Design the lower leg of a walking robot, from knee to foot bracket. Datum: knee axis y, x outward, z up. Two 20 mm discs face outward at y = ±25, each with four M2.5 threads on a 14 mm circle. The one at −25 drives, and its centre screw has a 5.6 mm head. The other idles and floats 0.4 mm each way.

A 50 mm tie rod with M2.5 threads crosses at x = 39.5, z = −6. A cross panel and the foot bracket follow a line that leaves x = 51 at 31° downward. Their sides start at y = ±25 and lean in 8°. Their M2 threads lie 24.5 and 46.5 mm along the line, 9 above it, and 64 along, 3 and 11 above.

The knee folds 135° down and 45° up, over a drive case 20 mm thick that runs back from the axis. Stall torque is 3.4 N m; the foot carries 14 N. Yearly need: 3,000.

I make it as one folded piece: two rails and a cover that joins them on top. The sheet is 2 mm 5052 aluminium, laser cut. The rails are creased 8° at the elbow first, then folded down from the cover.

Only one disc drives, so one rail must take the full 3.4 N m. Its weakest height is 19 mm, beside the bend reliefs: 3400/(2 × 19²/6) = 28 MPa, far below the yield of 193.

The driven rail has a 5.8 mm hole that centres on the screw head, and close 2.7 mm screw holes. The idler's rail lies two bends away, so its holes are 2.9 mm.

The cover starts 16 mm out from the axis. With the knee folded 45° upward its inner edge is then 19 mm above the drive's middle, clear of the case; a cover that began at the axis would strike it. Three slots are cut in the cover.

The part in CadQuery (millimetres):

```python
"""Shin. Two rails folded down from the slotted knee cover, and creased inward at the elbow. The knee axis is y."""

from math import cos, radians, tan
import cadquery as cq

THICK = 2
M25_CLEAR = 2.7
M2_FREE = 2.4
M25_FREE = 2.9
HORN_PCD = 14
HORN_FACE = 25
PILOT_HOLE, CENTRE_HOLE = 5.8, 7  # a fork centres on the head of the horn's screw, and clears the idler's
RAIL_W, KNEE_COVER, KNEE_COVER_TOP = 22, (16, 47), 13
KNEE_SLOTS, KNEE_SLOT_PITCH, SLOT_W = (13, 26, 13), 7.4, 2.8
ELBOW_X, ELBOW, LEAN = 51, 31, 8
SHIN_END, SHIN_OUT, SHIN_IN = 74, 15, -2.5
SPACER_AT = (39.5, -6)
PANEL = (19, 53)
PANEL_SCREWS = [(24.5, 9), (46.5, 9)]
TOE_W = 16
TOE_Z = SHIN_OUT - TOE_W / 2
TOE_SCREWS = [(64, TOE_Z + side * 4) for side in (1, -1)]


def bend(plane, a, b, angle, t, r=None):
    """Makes the bend along the edge a-b of the sheet that lies on plane, its metal to the left of that edge. A positive angle folds
    toward the plane's z. Gives the bend and the flange's plane: origin in the middle of the edge, x from b to a, y away from the bend."""
    a, b, r = plane.toWorldCoords(a), plane.toWorldCoords(b), r or t
    edge = cq.Plane((a + b) * 0.5, a - b, plane.zDir)
    centre = t + r if angle > 0 else -r
    solid = (
        cq.Workplane(cq.Plane(edge.origin, edge.xDir, edge.yDir * -1))
        .center(0, t / 2)
        .rect((a - b).Length, t)
        .revolve(abs(angle), (0, centre - t / 2), (1 if angle > 0 else -1, centre - t / 2))
    )
    turn = cq.Location((0, 0, centre), (1, 0, 0), angle) * cq.Location((0, 0, -centre))
    return solid, cq.Plane(cq.Location(edge) * turn)


def fork_holes(part, horn_side, t):
    """Pierces both cheeks of a fork; horn_side is the inner face of the driven one, whose holes are close. The idler's lie two bends away, and are free."""
    for start, centre, hole in ((0, PILOT_HOLE, M25_CLEAR), (-2 * HORN_FACE - t, CENTRE_HOLE, M25_FREE)):
        cheek = cq.Workplane(horn_side).workplane(offset=start)
        part = part.cut(cheek.circle(centre / 2).extrude(t))
        part = part.cut(cheek.pushPoints(HORN_HOLES).circle(hole / 2).extrude(t))
    return part


HORN_HOLES = [(HORN_PCD / 2, 0), (0, HORN_PCD / 2), (-HORN_PCD / 2, 0), (0, -HORN_PCD / 2)]
CREASE = THICK * tan(radians(LEAN / 2))

half, fold = RAIL_W / 2, KNEE_COVER_TOP - 2 * THICK
inner, outer = [(ELBOW_X + z * tan(radians(ELBOW)), z) for z in (-half, half)]
elbow = half / cos(radians(ELBOW))
on_rail = lambda x, z: (-z, (x - CREASE) / cos(radians(LEAN)) - CREASE)

upper = cq.Plane.named("XZ", (0, -HORN_FACE, 0))
back, front = KNEE_COVER
rail = (
    cq.Workplane(upper)
    .moveTo(0, -half)
    .lineTo(*inner)
    .lineTo(*outer)
    .lineTo(front + THICK, half)
    .lineTo(front + THICK, fold)
    .threePointArc((front + THICK / 2, fold - THICK / 2), (front, fold))  # bend reliefs
    .lineTo(back, fold)
    .threePointArc((back - THICK / 2, fold - THICK / 2), (back - THICK, fold))
    .lineTo(back - THICK, half)
    .lineTo(0, half)
    .threePointArc((-half, 0), (0, -half))
    .close()
    .extrude(THICK)
    .cut(cq.Workplane(upper).center(*SPACER_AT).circle(M25_FREE / 2).extrude(THICK))
)

elbow_bend, lower = bend(upper, inner, outer, -LEAN, THICK)
shin = (
    cq.Sketch()
    .polygon([
        (-elbow, 0), (elbow, 0), on_rail(SHIN_END, SHIN_IN), on_rail(SHIN_END, SHIN_OUT),
        on_rail(PANEL[0], SHIN_OUT), (-elbow, 0),
    ])
    .vertices(">Y")
    .fillet(2)
    .reset()
    .push([on_rail(*screw) for screw in PANEL_SCREWS + TOE_SCREWS])
    .circle(M2_FREE / 2, mode="s")
    .reset()
)
rail = rail.union(elbow_bend).union(cq.Workplane(lower).placeSketch(shin).extrude(THICK))

cover_bend, cover = bend(upper, (front, fold), (back, fold), -90, THICK)
cover_length = HORN_FACE - THICK
rail = rail.union(cover_bend).union(
    cq.Workplane(cover).center(0, cover_length / 2).rect(front - back, cover_length).extrude(THICK)
)

part = fork_holes(rail.mirror("XZ", union=True), upper, THICK)
for k, length in enumerate(KNEE_SLOTS):
    part = part.cut(
        cq.Workplane("XY", origin=(sum(KNEE_COVER) / 2 + (k - 1) * KNEE_SLOT_PITCH, 0, KNEE_COVER_TOP))
        .slot2D(length, SLOT_W, 90)
        .extrude(-THICK)
    )

result = part
```
